A spray tank on a moving robot needs a cross wall in its narrow front part.

- Datum: the tank's middle line, on the floor's upper face.
- Inside, the tank is 447 mm wide and 187 mm high, of 1.5 mm stainless 304. Liquid stands up to 150 mm deep.
- Feet under the floor, at x = ±205, carry the tank. This wall stands over them and brings its share of the floor's load to them: 0.35 kN in a 2 g bump.
- A 12 mm stirring pipe runs lengthwise through it at x = -135, z = 16.
- It must slow the surge when the robot stops, yet let the tank fill, drain to the last litre and vent.
- Contents: pesticide and fertiliser solutions; rinsed daily.
- 50 a year.

As a wall it must stop liquid, and as a beam it must hold up the floor; both want a full-height sheet. I cut it from 1.5 mm stainless 304, the tank's own material and gauge, so it welds to floor and sides without a mismatch.

Three 80 mm holes at mid-height and three arches of 35 mm radius on the floor open about a quarter of the sheet. Liquid passes, but slowly. The arches reach the floor, so nothing is trapped behind the wall when the tank drains.

They stand 135 mm apart, which puts one over the stirring pipe without another cut. The outer arches end at x = 170, so the sheet stands solid over the feet at 205.

The upper corners are cut off by 35 mm to let air across under the tank's top. The lower ones lose 8 mm, to clear the seam between floor and side. It is flat, so one laser cut finishes it.

The model, in FreeCAD:

```python
"""Narrow baffle, drawn flat about the sheet's middle: x runs across the tank, y up it, and the floor's upper face is at y = -93.5."""

import FreeCAD as App
import Part
from FreeCAD import Vector

TANK_H = 190
TANK_T = 1.5
TANK_NARROW = 225
WALL_H = TANK_H - 2 * TANK_T
BAFFLE_NOTCH = 35
BAFFLE_RELIEF = 8
BAFFLE_HOLE = 80
BAFFLE_ARCH = 70
BAFFLE_PITCH = 135
half_width = TANK_NARROW
holes = 3

x = half_width - TANK_T
y = WALL_H / 2
plate = Part.Face(Part.makePolygon([
    Vector(-x + BAFFLE_RELIEF, -y, 0),
    Vector(x - BAFFLE_RELIEF, -y, 0),
    Vector(x, -y + BAFFLE_RELIEF, 0),
    Vector(x, y - BAFFLE_NOTCH, 0),
    Vector(x - BAFFLE_NOTCH, y, 0),
    Vector(-x + BAFFLE_NOTCH, y, 0),
    Vector(-x, y - BAFFLE_NOTCH, 0),
    Vector(-x, -y + BAFFLE_RELIEF, 0),
    Vector(-x + BAFFLE_RELIEF, -y, 0),
]))
sheet = plate.extrude(Vector(0, 0, TANK_T))

cutters = []
for i in range(holes):
    cx = (i - (holes - 1) / 2) * BAFFLE_PITCH
    cutters.append(Part.makeCylinder(BAFFLE_ARCH / 2, TANK_T + 2, Vector(cx, -y, -1)))
    cutters.append(Part.makeCylinder(BAFFLE_HOLE / 2, TANK_T + 2, Vector(cx, 0, -1)))

result = sheet.cut(cutters).removeSplitter()
Part.show(result)
```
